- Holds the two body plates of a small walking robot apart, with 75 mm clear between them.
- Both plates are 4.5 mm acrylic with 3.4 mm holes. An M3 x 10 screw comes through each, so 5.5 mm of it enters the post.
- Tightening is limited to 0.1 N m, about 170 N of pull. The buyer must be able to hold the post still meanwhile.
- A leg's hip swings past: nothing may stand more than 4 mm from the post's axis.
- The body's own loads are small: a 0.25 kg payload and the handling of a 1.4 kg robot.
- 800 a year, indoor use.

A spacer with a thread in each end and flats for a spanner is almost finished when it leaves the bar. I saw it from 5 mm brass hexagon to 75 mm, then drill and tap both ends on the lathe. Free-cutting brass taps cleanly. At 2.9 mm from axis to corner it keeps inside the 4 mm limit.

The M3 thread is 7 mm deep, so the 5.5 mm of screw cannot bottom before the plate is tight. The drill goes on to 9 mm, plus its point, to give the tap room. A 3.4 mm countersink starts the screw.

The outer corners are bevelled, so that no sharp point digs into the acrylic. That leaves about 10 mm² of seat, and 170 N presses on it with some 16 MPa, which acrylic bears.

The model, in CadQuery:

```python
"""Body post."""

from math import cos, radians, tan
import cadquery as cq

M3 = 3
M3_PITCH = 0.5
M3_CORE = M3 - M3_PITCH
BODY_POST = 75
POST_FLATS, POST_CHAMFER = 5, 0.4
POST_THREAD, POST_DRILL, POST_MOUTH = 7, 9, 3.4
DRILL_ANGLE = 118
POST_CORNER = POST_FLATS / 2 / cos(radians(30))
DRILL_POINT = M3_CORE / 2 / tan(radians(DRILL_ANGLE / 2))
length = BODY_POST

spacer = cq.Workplane("XY").polygon(6, 2 * POST_CORNER).extrude(length)

hole = ((0, 0), (POST_MOUTH / 2, 0), (M3 / 2, (POST_MOUTH - M3) / 2), (M3 / 2, POST_THREAD),
        (M3_CORE / 2, POST_THREAD), (M3_CORE / 2, POST_DRILL), (0, POST_DRILL + DRILL_POINT))
bevel = ((POST_CORNER - POST_CHAMFER, 0), (POST_CORNER + POST_CHAMFER, 0), (POST_CORNER + POST_CHAMFER, 2 * POST_CHAMFER))
for profile in (hole, bevel):
    tool = cq.Workplane("XZ").polyline(profile).close().revolve(360, (0, 0, 0), (0, 1, 0))
    spacer = spacer.cut(tool).cut(tool.mirror("XY", (0, 0, length / 2)))

result = spacer
```
